The fast planetary stage of a wheel drive needs a fixed internal gear. Stations are along its axis.

- Three planets roll inside it: 36 teeth of module 1.25, 20°, profile shift −0.35, centres 30 mm from the axis, 12 mm wide from station 43.1 to 55.1. The sun has 12 teeth.
- Seat: a steel bore 120 mm across, from a shoulder at 42 to its mouth at 57.2. The shoulder is open to 102.
- Three radial holes of 5 mm through the seat's wall, at station 49 and 120° apart, can take spring pins.
- Sun torque is 28.6 N m at peak, either way, at 8:1. The part therefore holds back 7 × 28.6 = 200 N m.
- Oil bath. 200 a year.

The planets and sun settle the teeth: 12 + 2 × 36 = 84, with the planets' shift of −0.35.

The ring is shrunk into its seat, 0.09 mm over size on the diameter, which centres it without screws. Three pins back the fit up. If they had to hold alone, each would take 200 / 0.060 / 3 = 1.1 kN. Their holes are 3 mm deep plus the drill's point, and stay clear of the tooth gaps, since there are 6.4 mm of steel behind these.

The width is 14.2 mm, from the shoulder to 56.2, so the ring covers the planets by 1.1 mm at each end. The outer corner that enters first has a 1 mm chamfer.

42CrMo4 hardens well and is tough. The blank is turned and its teeth are shaped, which the open bore allows. The teeth have a short addendum, 0.8 of the module, which leaves 0.56 mm between their tips and the planets' roots.

The model, in CadQuery:

```python
"""First ring gear."""

from math import acos, cos, degrees, hypot, pi, radians, sin, tan
import cadquery as cq


class Gear:
    """Involute spur teeth of 20 degrees, the first on +X. An internal gear is given by the shape of its gaps."""

    def __init__(self, module, teeth, shift=0, thinned=0.06, addendum=1, dedendum=1.25):
        self.module = module
        self.teeth = teeth
        self.shift = shift
        self.thinned = thinned
        self.addendum = addendum
        self.dedendum = dedendum

    @property
    def pitch(self):
        return self.module * self.teeth / 2

    @property
    def tip(self):
        return self.pitch + self.module * (self.addendum + self.shift)

    @property
    def root(self):
        return self.pitch - self.module * (self.dedendum - self.shift)


def polar(radius, angle):
    return radius * cos(radians(angle)), radius * sin(radians(angle))


SHRINK = 0.045
LEAD_IN = 0.5
RING_1 = Gear(1.25, 84, -0.35, -0.06, 1.25, 0.8)
STAGE_1_AT = 42
STAGE_1_END = 56.2
RING_1_R, RING_1_PIN_D, RING_1_PIN_DEPTH, RING_1_PIN_ANGLES = 60, 5, 3, (60, 180, 300)
RING_1_PIN_AT = 49
FIRST_RING_GEAR = [(RING_1.root, STAGE_1_AT, LEAD_IN), (RING_1_R + SHRINK, STAGE_1_AT, 1), (RING_1_R + SHRINK, STAGE_1_END, LEAD_IN), (RING_1.root, STAGE_1_END, LEAD_IN)]


def chamfered(points):
    """The corners of a section, with each chamfer as two."""
    corners = []
    for k, (r, z, size) in enumerate(points):
        for other in (points[k - 1], points[(k + 1) % len(points)]):
            share = size / hypot(other[0] - r, other[1] - z)
            corners.append((r + (other[0] - r) * share, z + (other[1] - z) * share))
    return corners


def flank(gear):
    """One flank from root to tip, as (radius, degrees from the tooth's middle)."""
    press = radians(20)
    base = gear.pitch * cos(press)
    start = max(gear.root, base)
    width = gear.module * (pi / 2 + 2 * gear.shift * tan(press)) - gear.thinned
    points = []
    for share in (0, 0.12, 0.35, 0.65, 1):
        radius = start + (gear.tip - start) * share
        roll = acos(min(base / radius, 1))
        points.append((radius, degrees(width / gear.pitch / 2 + tan(press) - press - tan(roll) + roll)))
    return points


def toothed(gear, station, turn=0):
    """The closed outline of a gear whose flanks reach down to its root."""
    side, step = flank(gear), 360 / gear.teeth
    foot = side[0][1]
    outline = cq.Workplane("XY", origin=(0, 0, station)).moveTo(*polar(gear.root, turn - foot))
    for angle in (turn + step * k for k in range(gear.teeth)):
        up, down = [polar(r, angle - a) for r, a in side], [polar(r, angle + a) for r, a in side[::-1]]
        outline = (
            outline.spline(up[1:], includeCurrent=True)
            .threePointArc(polar(gear.tip, angle), down[0])
            .spline(down[1:], includeCurrent=True)
            .threePointArc(polar(gear.root, angle + step / 2), polar(gear.root, angle + step - foot))
        )
    return outline.close()


def inner_teeth(gear, low, high, first=0.5):
    """The gaps of an internal gear, the first of them so many pitches from +X."""
    gaps = Gear(gear.module, gear.teeth, gear.shift, gear.thinned, gear.addendum, gear.dedendum + 0.1)
    return toothed(gaps, low, first * 360 / gear.teeth).extrude(high - low)


def blind(radius, station, d, depth, tip=140):
    """A drilled or reamed hole with the drill's point, going in from a round face at +X."""
    point = d / 2 / tan(radians(tip / 2))
    return (
        cq.Workplane("XZ", origin=(radius, 0, station))
        .polyline([(0, 0), (0, d / 2), (-depth, d / 2), (-depth - point, 0)])
        .close()
        .revolve(360, (0, 0, 0), (1, 0, 0))
    )


result = cq.Workplane("XZ").polyline(chamfered(FIRST_RING_GEAR)).close().revolve(360, (0, 0, 0), (0, 1, 0))

pin_hole = blind(RING_1_R + SHRINK, RING_1_PIN_AT, RING_1_PIN_D, RING_1_PIN_DEPTH, tip=118)
for a in RING_1_PIN_ANGLES:
    result = result.cut(pin_hole.rotate((0, 0, 0), (0, 0, 1), a))

result = result.cut(inner_teeth(RING_1, STAGE_1_AT, STAGE_1_END))
```
